- Lower right body panel behind the rotor of an unmanned helicopter; it closes the body under the tail boom.
- Datum: x aft of the mast's axis, y outward from the centre plane, z above the ground, in mm.
- The frame's outer face is at y = 34, with M3 threads at (x 119, z 208) and (222, 221). The frame ends at x = 262.
- Behind it, a threaded M3 spacer 20 long lies across the centre plane at (263, 222) and joins this panel to its left partner.
- The next panel forward ends at x = 112.7; the upper shell begins at z = 244.
- A battery box lies below as far as x = 162, with its top at z = 197.
- A battery tray between the frames has its underside at z = 205, from x 142 to 218. Two straps 1 mm thick pass under it.
- The 25 mm boom passes out at x 290, z 242, falling 5° aft. It swells from x 270 on and is 25.3 mm thick where it passes out.
- 30 a year.

Three screws hold this half. Two pull it against the frame through solid 10 mm pillars, with their heads sunk to y = 38. The frame ends too early for the third, so that one goes down a deep well to the spacer and ties the two halves together. The well's 9 mm tube runs out to y = 40 and so joins the side, whose inner face is at y = 39. A tube that stopped at y = 29 would leave a gap of 10 mm, through which a dropped screw could fall and lie loose in the body.

The floor follows what lies around it. Over the battery box it is at z = 197.3 and cut away inside y = 36.5, because the box closes the body there. Behind the box it steps up to z = 201. With a 2 mm wall that leaves 2 mm under the tray and 1 mm under its straps. From x = 236 the floor rises to meet the boom, which has 1.1 mm of air all round in a 27.5 mm passage. The passage reaches down to z = 228.5, so the floor's underside ends at z = 226.5 at x = 290, which keeps 2 mm under the passage. If it rose to z = 229.5, the passage would break through and leave a feather edge under the boom.

The side carries a shallow recess up to 5 mm deep, with its own 2 mm wall behind it. Top and front are open to the neighbouring panels. It is printed in PA12 powder, so steps, well and pillars need no tooling.

CAD program (build123d, mm):

```python
"""Right rear hull."""

import functools
import math
from build123d import *

UP = (0, 0, 1)
AFT = (1, 0, 0)
RIGHT = (0, 1, 0)
BASE = (Align.CENTER, Align.CENTER, Align.MIN)
CUT = Mode.SUBTRACT
CLEAR = {2.2: 2.5, 2.5: 2.9, 3: 3.4, 4: 4.5}
GAP = 0.3  # between printed modules
FRAME_Y, FRAME_T = 32, 2
FRAME_OUT = FRAME_Y + FRAME_T
BODY_Y = 47
WALL = 2
BOSS_D = 10
SEAT_D = 6.6
SEAT_Y = 38
HULL_Z = 197.3
REAR_HULL_ROWS = [(x, [(w - c, z), (w, z + c), (w, t - 3), (w - 2, t)]) for x, w, z, c, t in
                  [(113, BODY_Y, HULL_Z, 1.5, 241.5), (161, BODY_Y, HULL_Z, 1.5, 241.5), (163, BODY_Y, 201, 1.5, 241.5), (190, BODY_Y, 201, 3, 241.5), (236, 43.3, 201, 4, 241.5), (264, 41, 216, 4, 242), (280, 36, 224.5, 4, 243), (290, 27, 226.5, 4, 243.5)]]  # the floor ends 2 mm under the boom's passage
REAR_HULL_SCREWS = [(119, 208), (222, 221)]
HULL_TIE = (263, 222)
HULL_TIE_L = 20
SCOOP = (115, 175, 207, 235, 5)
BOOM_AT = (290, 0, 242.3)
BOOM_SLOPE = 5
BOOM_D = (25, 28)


def facing(at, way, x=None):
    return Plane(tuple(at), x_dir=x, z_dir=tuple(way)).location


def at_y(spots, y):
    return [(x, y, z) for x, z in spots]


def profile(points, radius=0, inner=0):
    """A polygon whose outside corners are rounded to radius, and its inside ones to inner."""
    turn = lambda a, b, c: (b[0] - a[0]) * (c[1] - b[1]) - (b[1] - a[1]) * (c[0] - b[0])
    if sum(turn((0, 0), a, b) for a, b in zip(points, points[1:] + points[:1])) < 0:
        points = points[::-1]
    with BuildSketch(mode=Mode.PRIVATE) as sketch:
        Polygon(*points, align=None)
        for r, sign in ((inner, -1), (radius, 1)):
            corners = [b for a, b, c in zip(points[-1:] + points, points, points[1:] + points[:1]) if sign * turn(a, b, c) > 0]
            if r and corners:
                fillet([v for v in sketch.vertices() if any(math.dist((v.X, v.Y), p) < 1e-6 for p in corners)], r)
    return sketch.sketch


def block(x, y, z, mode=Mode.ADD):
    with Locations((min(x), min(y), min(z))):
        Box(abs(x[1] - x[0]), abs(y[1] - y[0]), abs(z[1] - z[0]), align=Align.MIN, mode=mode)


def boss(spots, way, d, length, mode=Mode.ADD):
    with Locations(*[facing(p, way) for p in spots]):
        Cylinder(d / 2, length, align=BASE, mode=mode)


def hole(spots, way, d, depth):
    boss(spots, way, d, depth, CUT)


def inset(points, gaps):
    """The polygon with each edge moved inward by its gap."""
    lines = []
    for a, b, gap in zip(points, points[1:] + points[:1], gaps):
        u, v = (a[1] - b[1]) / math.dist(a, b), (b[0] - a[0]) / math.dist(a, b)
        lines.append((u, v, u * a[0] + v * a[1] + gap))
    return [((c * e - f * b) / (a * e - d * b), (a * f - d * c) / (a * e - d * b)) for (a, b, c), (d, e, f) in zip(lines[-1:] + lines, lines)]


def skin(rows, wall=0, opening="", mode=Mode.ADD):
    """A faceted body through its rows. With wall: the room inside, which runs out through the sides named in opening."""
    faces = []
    for k, (x, half) in enumerate(rows):
        points = half + [(-y, z) for y, z in half[::-1]]
        if wall:
            gap = lambda side: -0.6 if side in opening else wall
            flank = [wall] * (len(half) - 1)
            points = inset(points, flank + [gap("top")] + flank + [gap("bottom")])
            x += gap("front") * (k == 0) - gap("rear") * (k == len(rows) - 1)
        faces.append(Face(Wire.make_polygon([(x, y, z) for y, z in points])))
    loft(faces, ruled=True, mode=mode)


def keep_right():
    """Leaves the half at +Y, short of the seam."""
    block((-500, 500), (-200, GAP / 2), (0, 500), CUT)


def seated_screws(spots):
    hole(at_y(spots, FRAME_OUT), RIGHT, CLEAR[3], 40)
    hole(at_y(spots, SEAT_Y), RIGHT, SEAT_D, 40)


BOOM = Pos(*BOOM_AT) * Rot(0, BOOM_SLOPE, 0)


def point(place, *p):
    return tuple((place * Pos(*p)).position)


def heading(place, way):
    return tuple(Vector(point(place, *way)) - place.position)


@functools.cache
def make_right_rear_hull():
    x0, x1, z0, z1, deep = SCOOP
    ramp = lambda g: Plane.XY.offset(z0 - g) * profile([(x0 - g, BODY_Y + 1), (x0 - g, BODY_Y - 0.5 - g), (x1 - 4 + g, BODY_Y - deep - g), (x1 + g, BODY_Y - g), (x1 + g, BODY_Y + 1)])
    with BuildPart() as room:
        skin(REAR_HULL_ROWS, WALL, "top front")
        hole(at_y(REAR_HULL_SCREWS, FRAME_OUT), RIGHT, BOSS_D, 30)
        hole(at_y([HULL_TIE], HULL_TIE_L / 2), RIGHT, BOSS_D - 1, 30)  # the well joins the side, so that no dropped screw gets into the body
        extrude(ramp(WALL), amount=z1 - z0 + 2 * WALL, dir=UP, mode=CUT)
    with BuildPart() as hull:
        skin(REAR_HULL_ROWS)
        add(room.part, mode=CUT)
        keep_right()
        block((110, 160), (0, FRAME_OUT + 2.5), (190, HULL_Z + 2.5), CUT)
        extrude(ramp(0), amount=z1 - z0, dir=UP, mode=CUT)
        hole([point(BOOM, -20, 0, 0)], heading(BOOM, AFT), BOOM_D[0] + 2.5, 30)
        seated_screws(REAR_HULL_SCREWS)
        hole(at_y([HULL_TIE], HULL_TIE_L / 2), RIGHT, CLEAR[3], 4)
        hole(at_y([HULL_TIE], HULL_TIE_L / 2 + 3), RIGHT, SEAT_D, 40)
    return hull.part


result = make_right_rear_hull()
```
